A pair of these parts grips the steel mandrel of a blind rivet, 1.45 to 2.8 mm thick, and pulls it until it snaps, at up to 5.5 kN. They sit in a hardened steel sleeve whose 5.6 mm mouth widens, from 0.5 mm in, at 10 degrees a side to a 9.25 mm bore at 10.9 mm. A nosepiece with a 45 degree conical end must part them at the front, to as much as 3.2 mm, and at the rear a spring-loaded wedge with faces at 30 degrees to the cross plane pushes them forward with 7 to 12 N; at two per tool we need 100,000 a year.

Fine teeth in a curved groove are slow to cut 100,000 times, so I mould the jaws in 42CrMo4 powder and harden them through. Each is 12 mm long, and its back tapers at the sleeve's 10 degrees, from 2.3 to 3.4 mm radius.

The groove is 0.5 mm deep at the tooth crests, so a pair closes to 1.0 mm and still pinches a 1.45 mm mandrel. Eight teeth at 0.8 mm pitch are 0.3 mm deep, with their steep sides to the rear.

One back can't fit the cone at every mandrel size. It is curved to match when the jaw stands 0.6 mm off the axis, close to where thick mandrels and the highest loads put it. On thin ones its rounded shoulders bear. The front bevel is 45 degrees and the rear one 30, to match nosepiece and wedge. The steeper front bevel makes the tips part first.

The model, in FreeCAD:

```python
"""Jaw."""

from math import cos, radians, sin, sqrt, tan

import FreeCAD as App
import Part
from FreeCAD import Vector


def slope(angle):
    return tan(radians(angle))


CONE = 10
JAW_L, JAW_TIP_R, JAW_R, BEVEL, JAW_LAND, TIP_BEVEL, TIP_LAND = 12, 2.3, 3.4, 30, 0.5, 45, 0.15
JAW_SEAT = 0.6  # lifted this far, as on the two thickest mandrels, a jaw's back matches the cone; on thinner ones its round shoulders bear
GROOVE_R, GROOVE_DEEP, TEETH, TOOTH_PITCH, TOOTH_H, TOOTH_FIRST = 1.5, 0.5, 8, 0.8, 0.3, 1.4


def jaw_blank():
    """A tapered back between two round shoulders, flat toward -x."""
    sections = []
    shoulder_x = JAW_SEAT * (sqrt(3) - 1)  # shoulders are centred here, at y = +-JAW_SEAT
    for z, r in ((0, JAW_TIP_R), ((JAW_R - JAW_TIP_R) / slope(CONE), JAW_R), (JAW_L, JAW_R)):
        shoulder_r = r - JAW_SEAT
        # The shoulders run into the back 30 degrees off its middle
        end_x = shoulder_x + shoulder_r * cos(radians(30))
        end_y = JAW_SEAT + shoulder_r * sin(radians(30))
        mid_x = shoulder_x + shoulder_r * cos(radians(60))
        mid_y = JAW_SEAT + shoulder_r * sin(radians(60))
        a, b = Vector(0, -r, z), Vector(shoulder_x, -r, z)
        c, d = Vector(end_x, -end_y, z), Vector(end_x, end_y, z)
        e, f = Vector(shoulder_x, r, z), Vector(0, r, z)
        edges = [
            Part.LineSegment(a, b),
            Part.Arc(b, Vector(mid_x, -mid_y, z), c),
            Part.Arc(c, Vector(r, 0, z), d),
            Part.Arc(d, Vector(mid_x, mid_y, z), e),
            Part.LineSegment(e, f),
            Part.LineSegment(f, a),
        ]
        sections.append(Part.Wire([edge.toShape() for edge in edges]))
    return Part.makeLoft(sections, True, True)


def profile(points, y=0):
    """A face through (x, z) points, square to the y axis."""
    corners = [Vector(x, y, z) for x, z in points]
    return Part.Face(Part.makePolygon(corners + corners[:1]))


axis = GROOVE_DEEP - GROOVE_R
crest, root = axis + GROOVE_R, axis + GROOVE_R + TOOTH_H
tooth = [(root, 0), (crest, 0.55), (crest, 0.65), (root, 0.72)]  # steep side to the rear
teeth = [(x, TOOTH_FIRST + k * TOOTH_PITCH + z) for k in range(TEETH) for x, z in tooth]
blank = jaw_blank()
groove = profile([(axis, 0), (root, 0), *teeth, (root, JAW_L), (axis, JAW_L)])
groove = groove.revolve(Vector(axis, 0, 0), Vector(0, 0, 1), 360)
# Turn the seam away from the jaw, so that it doesn't split the teeth
groove = groove.rotated(Vector(axis, 0, 0), Vector(0, 0, 1), 180)

# Bevels, on which nosepiece and pusher part the jaws; the steeper one parts the tips first
tip_x, rear_x = JAW_TIP_R - TIP_LAND, JAW_R - JAW_LAND
across = Vector(0, 4 * JAW_R, 0)
tip_bevel = profile([(0, 0), (tip_x, 0), (0, tip_x * slope(TIP_BEVEL))], -2 * JAW_R).extrude(across)
rear_bevel = profile(
    [(0, JAW_L), (rear_x, JAW_L), (0, JAW_L - rear_x * slope(BEVEL))], -2 * JAW_R
).extrude(across)

result = blank.cut(groove).cut(tip_bevel).cut(rear_bevel).removeSplitter()
Part.show(result)
```
